Flipping this lever starts and stops a drip oiler. It pivots on top of a spring-loaded needle and lifts it by bearing on the adjuster below. Distances are from the pivot axis.

- Needle: 3.9 mm neck, with a round end reaching 2.7 mm past the pivot.
- Pivot pin: 2.2 mm, with a 1.6 mm tail that is riveted into one side.
- Adjuster: flat top, 12 mm across. With the valve shut it lies 5.7 mm below the pivot for no feed and 4.1 mm for full feed.
- Lying flat, the lever must leave the needle shut at every setting in that range. Upright, it must hold the pivot 5.7 mm above the adjuster and stay there on a shaking engine.
- The spring pulls it down with 10.3 N when upright and at most 11.1 N on the way.
- One finger, under 10 N; 1,500 a year.

The two adjuster distances give the cam directly: side faces 4.1 mm from the pivot and an end face at 5.7 mm. Between them a corner of 1 mm radius reaches 6.6 mm, so the lever goes over a peak and the spring then holds it upright.

The knob sits 16 mm out. Tipping the lever back takes 10.3 × 3.1 / 16 = 2 N, and raising it at most 11.1 × 4.7 / 16 = 3.3 N, both before friction.

It is turned from 9.5 mm brass rod, with a waist and a domed knob for the finger, then milled and drilled. A slot 4.1 mm wide takes the needle and leaves cheeks of 2.7 mm. The slot ends 2.2 mm past the pivot, so its root rests on the needle when the lever lies flat. A 4 mm hole in the root makes room for the needle's end when the lever stands up.

One cheek is drilled 2.3 mm for the pin. The other is drilled 1.7 mm and countersunk for the riveted tail.

The model, in CadQuery:

```python
"""Lever."""

from math import cos, radians, sin, tan
import cadquery as cq

POINT = tan(radians(31))  # rise of a 118 degree drill point for each mm of radius
BARREL_D, BARREL_L, SHOULDER_L, WAIST_D, WAIST_Z = 9.5, 6.5, 1.5, 6.9, 10.5
KNOB_D, KNOB_Z, KNOB_R, KNOB_TAPER, DOME_D, DOME_H, DOME_R, LEVER_L = 9.4, 16, 2.8, 14, 6.4, 0.7, 8, 19.2
CAM_SIDE, CAM_END, CAM_R, LEVER_BEVEL = 4.1, 5.7, 1, 1  # the cam rises 1.6; past its corner it holds upright against about 2 N at the knob, before friction
FORK_W, FORK_L, FORK_HOLE = 4.1, 2.2, 4  # the hole in the fork's root clears the needle's end
RIVET_HOLE = 2.3
TAIL_HOLE = 1.7
TAIL_HEAD_D = 2.9
EYE_END = 2.7


def half_section(*corners):
    """A closed outline in XZ through (r, z) corners; (r, z, radius) is reached on an arc, clockwise if positive."""
    outline = cq.Workplane("XZ").moveTo(*corners[0][:2])
    for corner in corners[1:]:
        if len(corner) > 2:
            outline = outline.radiusArc(corner[:2], corner[2])
        else:
            outline = outline.lineTo(*corner)
    return outline.close()


def drilled(d, depth):
    """What a twist drill takes, along +z from the face it enters."""
    return half_section((0, -1), (d / 2, -1), (d / 2, depth), (0, depth + d / 2 * POINT)).revolve(360, (0, 0), (0, 1))


KNOB = [(0, LEVER_L), (DOME_D / 2, LEVER_L - DOME_H, DOME_R), (KNOB_D / 2, KNOB_Z, KNOB_R),
        (KNOB_D / 2 - KNOB_R * (1 - cos(radians(KNOB_TAPER))), KNOB_Z - KNOB_R * sin(radians(KNOB_TAPER)), KNOB_R),
        (WAIST_D / 2, WAIST_Z), (WAIST_D / 2, BARREL_L + SHOULDER_L), (BARREL_D / 2, BARREL_L)]
FORK_END = [(BARREL_D / 2 - LEVER_BEVEL, -CAM_END), (BARREL_D / 2, LEVER_BEVEL - CAM_END)]

lever = half_section(*KNOB, FORK_END[1], (*FORK_END[0], LEVER_BEVEL), (0, -CAM_END)).revolve(360, (0, 0), (0, 1))

# two side faces, the end face and the corners that it rolls on
cam = (
    cq.Workplane("XY", origin=(0, 0, -CAM_END))
    .box(2 * CAM_SIDE, 4 * BARREL_D, 2 * LEVER_L, centered=(True, True, False))
    .edges("|Y")
    .fillet(CAM_R)
)
cheeks = (
    cq.Workplane("XY", origin=(0, 0, -CAM_END))
    .box(2 * BARREL_D, 2 * BARREL_D, CAM_END + WAIST_Z, centered=(True, True, False))
    .cut(cam)
)
slot = cq.Workplane("XY", origin=(0, 0, FORK_L)).rect(BARREL_D, FORK_W).extrude(-LEVER_L)

result = (
    lever.cut(cheeks)
    .cut(slot)
    .cut(drilled(FORK_HOLE, EYE_END))
    .copyWorkplane(cq.Workplane("XZ", origin=(0, -BARREL_D / 2, 0)))
    .hole(RIVET_HOLE, BARREL_D / 2)
    .copyWorkplane(cq.Workplane("ZX", origin=(0, BARREL_D / 2, 0)))
    .cskHole(TAIL_HOLE, TAIL_HEAD_D, 90, BARREL_D / 2)
)
```
